Twelve battery cells of 20 kg stand in a tray in two rows of six, 828 mm long, with a 20 mm gap between the rows. One bar along that gap keeps both rows from lifting or tipping when the cart brakes from a slow walk. Two M10 tie rods come up through the gap, 300 mm each side of the middle. The cells' valves leave 173 mm free across the bar's line, and the live poles 181 mm. At 385 mm from the middle a cable link crosses over the gap, its underside 10 mm above the cells. The battery is sealed, but the space is dusty; 120 bars are needed each year.

The link above the gap limits the height to less than 10 mm. A 6 mm flat bar leaves 4 mm under it, and the tie nuts sit 85 mm away from the crossing.

The bar is 50 mm wide, so it laps 15 mm onto the cells on each side of the gap. Its edges stay more than 60 mm from the live poles, which matters because it is steel. It is 810 mm long, 9 short of the block at each end, and so touches all twelve cells.

The forces are small at this speed, and S235 flat bar is ample. It is sawn to length and drilled with two 11 mm holes for the M10 rods, which leaves 1 mm for the rods' position. Paint keeps rust off. I leave it flat, without bent edges: a stiffer shape would rise into the link.

The model, in build123d:

```python
"""Hold-down bar."""

from build123d import *

BASE = (Align.CENTER, Align.CENTER, Align.MIN)
TOP = (Align.CENTER, Align.CENTER, Align.MAX)
CLEARANCE = {3: 3.4, 4: 4.5, 5: 5.5, 6: 6.6, 8: 9, 10: 11, 12: 13.5, 16: 17.5, 20: 22}  # ISO 273


def grid_of(xs, ys):
    return [(x, y) for x in xs for y in ys]


def both(size):
    return (-size, size)


TIE_X = 300
HOLD_DOWN = (810, 50, 6)


def drill(points, diameter, z=0, depth=None, way=1):
    """Holes along z at the points: through, or from z to a depth."""
    with Locations(*[(x, y, z) for x, y in points]):
        Cylinder(diameter / 2, depth or 2000, align=(Align.CENTER, Align.CENTER, Align.CENTER) if depth is None else BASE if way > 0 else TOP, mode=Mode.SUBTRACT)


def flat_plate(size, radius, *holes):
    """A rectangle with round corners and sets of holes: (points, diameter)."""
    with BuildPart() as part:
        with BuildSketch():
            RectangleRounded(size[0], size[1], radius) if radius else Rectangle(size[0], size[1])
        extrude(amount=size[2])
        for points, diameter in holes:
            drill(points, diameter)
    return part.part


result = flat_plate(HOLD_DOWN, 0, (grid_of(both(TIE_X), (0,)), CLEARANCE[10]))
```
